Behind the ball of a steering joint sits a sprung seat that takes up wear. Please design it. Distances run backward from the ball's centre.

The ball is 27.94 mm, in a 28 mm seat. The housing's bore is 36 H7, and a cover closes it at 13.5, flat but for a well in its middle, 12 mm wide and 2.2 mm deep, which clears the ball. A fixed seat ends at 4; its two opposite dogs, 6 mm wide and starting 16 mm from the axis, reach back to 7 and must stop your part turning. Leave 1.5 mm between the seats for wear.

The spring is a disc, 28 mm outside and 1 mm thick, 1.8 mm high when free. It needs 0.45 mm of squeeze to give 900 N, and it must stay centred and never go flat. It moves your part 0.09 mm forward as it closes the play. A blow along the stud may lift the part 0.15 mm before it meets the cover.

Grease passes through from the cover to the ball. 100,000 a year.

The heights follow from the spring. At rest it is 1.8 - 0.45 = 1.35 mm high. Taking off the 0.15 mm lift leaves a recess 1.2 mm deep, so the shoulder lands on the cover while the 1 mm disc still has 0.2 mm of cone. The recess is 28.4 mm wide and centres the disc by its rim. The back lies 13.44 mm from the seat's centre, which becomes 13.35 once the play is closed.

The face starts at 5.5 mm, giving the 1.5 mm wear gap. An 18 mm bore leaves 1.5 mm of metal between the seat's edge and the recess. The outside is 35.9 mm, to slide with 0.1 of play.

Sintered steel, hardened, ground and oil filled, suits the shape, since everything runs along the pressing axis: two keyways 6.5 mm wide and four grease grooves 2.5 mm wide, 0.8 deep.

The part in FreeCAD (millimetres):

```python
"""Sliding bearing."""

import FreeCAD as App
import Part
from FreeCAD import Vector

POCKET_D = 36
FIXED_FACE = -4
STEP_Z = -13.5
SEAT_D = 28
SLIDE_PLAY = 0.1
BEARING_GAP = 1.5
BEARING_CHAMFER = 0.4
SLIDING_BORE = 18
SLIDING_FACE = FIXED_FACE - BEARING_GAP
GROOVES, GREASE_W, GREASE_DEPTH = 4, 2.5, 0.8
DOG_R = 16
DOG_W = 6
DOG_CORNER = 0.5
DOG_PLAY = 0.25
RECESS_D, RECESS_DEPTH = 28.4, 1.2
STOP_GAP, SEATING = 0.15, 0.09  # the lift to the plate, once the spring has closed the ball's play by SEATING
BEARING_BACK = STEP_Z + STOP_GAP - SEATING

ORIGIN = Vector(0, 0, 0)
Z_AXIS = Vector(0, 0, 1)


def bearing(d, bore, face, back, back_chamfer):
    """A spherical seat, with grease grooves that run on through its bore."""
    floor = bore / 2 + GREASE_DEPTH
    ring = Part.makeCylinder(d / 2, back - face, Vector(0, 0, face))
    back_edges = [e for e in ring.Edges if e.CenterOfMass.z > back - 0.01]
    ring = ring.makeChamfer(back_chamfer, back_edges)
    # the seams of the round faces go where a keyway or a groove removes them
    ring = ring.rotated(ORIGIN, Z_AXIS, 90)
    hole = Part.makeCylinder(bore / 2, back + 1)
    ball = Part.makeSphere(SEAT_D / 2)
    for tool in (hole, ball):
        ring = ring.cut(tool.rotated(ORIGIN, Z_AXIS, 180 / GROOVES))

    groove = Part.makeCylinder(
        SEAT_D / 2 + GREASE_DEPTH, GREASE_W, Vector(0, -GREASE_W / 2, 0), Vector(0, 1, 0)
    ).fuse(
        Part.makeBox(2 * floor, GREASE_W, 2 * SEAT_D, Vector(-floor, -GREASE_W / 2, -SEAT_D))
    ).removeSplitter()
    for k in range(GROOVES // 2):
        ring = ring.cut(groove.rotated(ORIGIN, Z_AXIS, (k + 0.5) * 360 / GROOVES))
    return ring


def dogs(play=0):
    """The outline of both dogs, or with play of their keyways."""
    y = DOG_R + DOG_W / 2
    corner = DOG_CORNER + play
    core = DOG_W + 2 * play - 2 * corner
    return Part.makeCompound([
        Part.makePlane(core, core, Vector(-core / 2, c - core / 2, 0)).makeOffset2D(corner)
        for c in (y, -y)
    ])


recess = Part.makeCylinder(
    RECESS_D / 2, RECESS_DEPTH, Vector(0, 0, -BEARING_BACK - RECESS_DEPTH)
)
keyways = dogs(DOG_PLAY).extrude(Vector(0, 0, -BEARING_BACK))

result = (
    bearing(POCKET_D - SLIDE_PLAY, SLIDING_BORE, -SLIDING_FACE, -BEARING_BACK, BEARING_CHAMFER)
    .cut(recess)
    .cut(keyways)
    .removeSplitter()
)
Part.show(result)
```
